This part carries the right-hand seat of a wearable leg support and sets its distance from the knee. It slides in a channel 114 mm long, 27 mm wide and 12.7 mm deep beside its walls, 13 mm along its middle, under lips 19 mm apart. Its catch is a sprung button, 14 × 8.1 mm and 12 mm long, which faces the outer wall and must press in 7.3 mm. The outermost catch position lies 15 mm from the channel's end. From the button's centre, the seat's pivot is 106 mm further out at mid-depth: a 6 mm shoulder screw between lugs 34 mm apart. Tilted fully back, the seat lands on this part 30 mm behind the pivot, its upright 45.5° from the slide. A 3 mm screw in the inner wall, 4 mm from the mouth, ends the 84 mm of travel outward. Inward, 1 mm past the last catch, this part lands on the housing behind the channel, so that no sitter loads the screw. The housing's top edge, rounded to 7 mm, lies 22 mm beyond the mouth and 3.2 mm below the channel's floor. The load is 590 N at 60° to the slide, briefly double. Yearly need: 1,500.

At the outermost catch the pivot stands 106 − 15 = 91 mm beyond the channel, so 590 × sin 60° × 0.091 = 46 N·m bends the part at the channel's mouth. An I-beam in die-cast A380 takes this. A raised back between the lips deepens it, and with a section modulus of about 650 mm³ the stress is about 70 MPa. At double load it nears 140 against a yield of 160, which leaves little margin.

The tail runs 48 mm below the button, so 63 mm stays in the channel at the longest setting. Side pockets leave walls of about 2.2 mm, thinning to 1.5 mm at the rim under the lips, and one of them is the stop screw's way. A horn reaches back from the head with a flat for the seat's rear stop. Casting asks for 1.4° of draft outside and 3° in most pockets. The pivot is cored, then drilled to 6.1 mm so that the screw bears along a true hole.

The model, in CadQuery:

```python
"""Seat carrier, drawn in the frame of the thigh link that holds the channel.

The origin is on the knee's axis. z runs out along the slide, x out of the channel, and the outer wall is toward -y.
The channel's floor is at x = 44.2 and its ends are at z = 76 and 190. The button's centre is at z = 147, the third of four catch positions.
"""

import math
import cadquery as cq

DRAFT = 1
CAST_DRAFT = (1.4, 3)  # die casting, outside and inside
PLAY = 0.2  # a side, between mouldings that slide
THIGH_FRONT = 41
RAIL_Z, RAIL_HALF, RAIL_H = (76, 190), 16.5, 19
RAIL_BASE, RAIL_WALL, RAIL_LIP, RAIL_GAP, RAIL_PLAY = 3.2, 3, 2.8, 9.5, 0.3
RAIL_MID = sum(RAIL_Z) / 2
PITCH, NOTCHES = 28, 4  # of the catch positions along the slide
WINDOW = (11, 8.5)
RAIL_WINDOW_Z = [RAIL_MID + (k - (NOTCHES - 1) / 2) * PITCH for k in range(NOTCHES)]
SEAT_NOTCH = 2  # the window in use, counted from 0 at the knee
CARRIER_X = (THIGH_FRONT + RAIL_BASE + PLAY, THIGH_FRONT + RAIL_H - RAIL_LIP - PLAY)
CARRIER_HALF, CARRIER_MID = RAIL_HALF - RAIL_WALL - RAIL_PLAY, sum(CARRIER_X) / 2
CARRIER_END = 99  # its tail still reaches half way down the rail at the longest notch
HEAD_HALF, CARRIER_WALL = 16.7, 2.2
SPINE_X = THIGH_FRONT + RAIL_H - 0.6  # its back, between the rail's lips
STOP_D = 3
RAIL_STOP = 53
STOP_RELIEF = 2
PIVOT = (CARRIER_MID, 253)  # of the seat, in the thigh
PIVOT_HOLE = 6.1  # drilled through the cast lead
SEAT_TILT = (45.5, 71.5)  # the seat's upright from the thigh's long axis, between its stops
HORN_FACE = ((-24, 5.3), (-36, 0.6))  # the rear stop: a flat on the carrier's horn, in the frame of the seat that lies on it
BUTTON_HEAD_L, BUTTON_RAMP = 4, 3  # once a finger has pressed it flush, the window's edge rides over its 45 degree crown
BUTTON_BASE = 14
BUTTON_BASE_L = 12
BUTTON_TRAVEL = BUTTON_HEAD_L + BUTTON_RAMP + 0.3
POCKET_DEPTH = BUTTON_BASE_L + BUTTON_TRAVEL + 0.5  # under the button's shoulder
sin, cos, tan = (lambda a, f=f: f(math.radians(a)) for f in (math.sin, math.cos, math.tan))


def outline(workplane, corners):
    """A closed outline with round corners on a workplane. Corners are (u, v, radius)."""
    points, ends = [cq.Vector(u, v, 0) for u, v, _ in corners], []
    for k, p in enumerate(points):
        radius = corners[k][2]
        a = (points[k - 1] - p).normalized()
        b = (points[(k + 1) % len(points)] - p).normalized()
        half = a.getAngle(b) / 2
        setback = radius / math.tan(half)
        middle = p + (a + b).normalized() * (radius / math.sin(half) - radius)
        ends.append((p + a * setback, middle, p + b * setback))
    path = workplane.moveTo(ends[-1][2].x, ends[-1][2].y)
    for first, middle, last in ends:
        path = path.lineTo(first.x, first.y).threePointArc((middle.x, middle.y), (last.x, last.y))
    return path.close()


def box(u0, u1, v0, v1, radius):
    return [(u0, v0, radius), (u1, v0, radius), (u1, v1, radius), (u0, v1, radius)]


def catch_pocket(past):
    """The room for a catch button, open toward -y through the rail's outer wall."""
    grow = past * tan(DRAFT)
    w, h = BUTTON_BASE / 2 + PLAY + grow, WINDOW[1] / 2 + grow
    mouth = cq.Workplane("ZX", origin=(CARRIER_MID, -(RAIL_HALF - RAIL_WALL) - past, RAIL_WINDOW_Z[SEAT_NOTCH]))
    return outline(mouth, box(-w, w, -h, h, 1.4 + grow)).extrude(POCKET_DEPTH + past, taper=DRAFT)


def cast_pocket(corners, depth):
    """In the +y side of the carrier, with a die casting's draft and a round foot."""
    return (
        outline(cq.Workplane("XZ", origin=(0, CARRIER_HALF, 0)), corners)
        .extrude(depth, taper=CAST_DRAFT[1])
        .faces("<Y")
        .edges()
        .fillet(0.6)
    )


def at_stop(corners):
    """From the frame of the seat at its rear stop to the thigh's."""
    s, c = sin(SEAT_TILT[0]), cos(SEAT_TILT[0])
    return [(PIVOT[0] + x * c + z * s, PIVOT[1] - x * s + z * c, r) for x, z, r in corners]


(x0, x1), catch, outside = CARRIER_X, RAIL_WINDOW_Z[SEAT_NOTCH], CAST_DRAFT[0]
low = RAIL_MID + RAIL_STOP - (NOTCHES - 1 - SEAT_NOTCH) * PITCH - STOP_D / 2 - 0.2  # the stop screw's way begins here
way, wall = (NOTCHES - 1) * PITCH + STOP_D + 0.4 + STOP_RELIEF, CARRIER_WALL
horn = at_stop([(-5, 11, 6), (-17, 9.4, 6), (*HORN_FACE[0], 2), (*HORN_FACE[1], 1), (-36, -2.6, 1), (-18, 1.6, 8)])

# One half of the casting, then its mirror image
body = outline(
    cq.Workplane("XZ"),
    [(x0, CARRIER_END, 1.5), (x1, CARRIER_END, 1.5), (x1, PIVOT[1] + 3, 6), *horn, (x0, PIVOT[1] + 9, 3)],
).extrude(CARRIER_HALF, taper=outside)
spine = (
    cq.Workplane("XZ")
    .polyline([(x1 - 1, CARRIER_END + 3), (SPINE_X, CARRIER_END + 6), (SPINE_X, PIVOT[1] - 22), (x1 - 1, PIVOT[1] - 12)])
    .close()
    .extrude(RAIL_GAP - 0.3, taper=outside)
)
pivot = cq.Workplane("XZ", origin=(PIVOT[0], 0, PIVOT[1]))
head = pivot.circle((x1 - x0 - 0.8) / 2).extrude(HEAD_HALF, taper=outside)
carrier = body.union(spine).union(head).mirror("XZ", union=True)

# Pockets in both sides
cells = [
    box(x0 + wall, x1 - wall + 0.4, z0, z1, 1.5)
    for z0, z1 in ((CARRIER_END + wall, catch - BUTTON_BASE / 2 - wall - 0.4), (low, low + way))
]
pockets = [cast_pocket(corners, CARRIER_HALF - wall / 2) for corners in cells]
pockets.append(cast_pocket(at_stop([(-4, 8.6, 1.4), (-19.5, 6.4, 1.4), (-6.4, 2.8, 1.4)]), CARRIER_HALF - 2))
for pocket in pockets:
    carrier = carrier.cut(pocket).cut(pocket.mirror("XZ"))

carrier = carrier.cut(
    cq.Workplane("XZ", origin=(PIVOT[0], 0, PIVOT[1])).circle(PIVOT_HOLE / 2).extrude(HEAD_HALF + 1, both=True)
)

# The catch button's pocket, and the one behind it
carrier = carrier.cut(catch_pocket(1))
back = box(x0 + wall, x1 - wall + 0.4, catch - BUTTON_BASE / 2, catch + BUTTON_BASE / 2, 1.5)
carrier = carrier.cut(cast_pocket(back, CARRIER_HALF + RAIL_HALF - RAIL_WALL - POCKET_DEPTH - wall))

result = carrier
```
